Keep grease in a ball bearing and dust and splashed water out, and let surplus grease escape when the bearing is regreased. The seal stands still while the inner ring turns at up to 4,500 rpm.

All axial sizes run outward from a shoulder in the outer ring:
- Groove: 0 to 1 mm, 46.2 mm across. The seal snaps in past a 45.4 mm land.
- Core: a steel washer, 45.2 × 40 × 0.3 mm, moulded in and resting on the shoulder.
- Running surface: 33.8 mm diameter, ground.
- Rotating slinger: at 2.2 mm.
- Cage: 1.4 mm behind the shoulder.

It works in lithium grease, at -20 to 120 °C. Quantity: 400,000 a year.

The rubber is hydrogenated nitrile (HNBR), which stands grease and about 150 °C. Ordinary nitrile stands grease too, but ages quickly above 100 °C and bears 120 only for short spells, so in steady use it would fall 20 °C short. The HNBR is compression moulded onto the steel washer.

The lip is 33.3 mm free, 0.25 mm tight on the radius. It hangs on a slanted web about 0.8 mm thick that starts 0.8 mm behind the shoulder and leans outward. Pressure from inside therefore lifts the lip and lets grease out, while pressure from outside closes it. A V-shaped relief in the outer face gives the web its length. Once fitted, the lip swings about 0.6 mm outward, still clear of the slinger.

The rim is 46.4 mm free, so it is squeezed by 0.1 mm a side in the groove. It is bevelled on both faces down to a 0.25 mm band. The inner bevel leads it past the land, and the outer one lets it spring out into the groove.

The model, in FreeCAD:

```python
"""Lip seal, moulded in HNBR. The lip leans outward and is drawn free. Fitted, it swings 0.6 further, presses with 3.5 N, and vents grease at 0.2 bar."""

import FreeCAD as App
import Part
from FreeCAD import Vector

LAND_D = 45.4
SEAL_GROOVE_D = 46.2
SEAL_W = 1
SHOULDER_D = 33.8
PLATE_OD, PLATE_ID, PLATE_T = LAND_D - 0.2, 40, 0.3  # the plate just passes the land, and backs the rubber rim
RIM_SQUEEZE, LIP_SQUEEZE = 0.1, 0.25
RIM_LEAD, RIM_RELIEF = 0.45, 0.3  # the rim is bevelled behind as well, so that it springs off the land into its groove
LIP_ROOT_D, LIP_TAPER_D, LIP_HEEL, LIP_NECK, LIP_W = 38.4, 35.3, 0.8, 0.95, 0.4


def revolve_profile(*points):
    """A ring about Z from its (radius, height) corners."""
    corners = [Vector(r, 0, z) for r, z in points]
    face = Part.Face(Part.makePolygon(corners + corners[:1]))
    return face.revolve(Vector(0, 0, 0), Vector(0, 0, 1), 360)


def make_seal_plate():
    plate = Part.makeCylinder(PLATE_OD / 2, PLATE_T)
    return plate.cut(Part.makeCylinder(PLATE_ID / 2, PLATE_T))


def lip_relief():
    """The groove in the seal's outer face that leaves the lip a long, slanted web."""
    return revolve_profile((LIP_TAPER_D / 2, SEAL_W), (LIP_ROOT_D / 2, LIP_NECK - LIP_HEEL), (PLATE_ID / 2, SEAL_W))


rim, lip = SEAL_GROOVE_D / 2 + RIM_SQUEEZE, SHOULDER_D / 2 - LIP_SQUEEZE
seal = revolve_profile(
    (lip, SEAL_W - LIP_W), (LIP_ROOT_D / 2, -LIP_HEEL), (PLATE_ID / 2, -LIP_HEEL), (PLATE_ID / 2 + LIP_HEEL, 0),
    (PLATE_OD / 2, 0), (rim, RIM_LEAD), (rim, SEAL_W - RIM_RELIEF), (PLATE_OD / 2, SEAL_W), (lip, SEAL_W))
seal = seal.cut(lip_relief()).cut(make_seal_plate())

result = seal.removeSplitter()
Part.show(result)
```
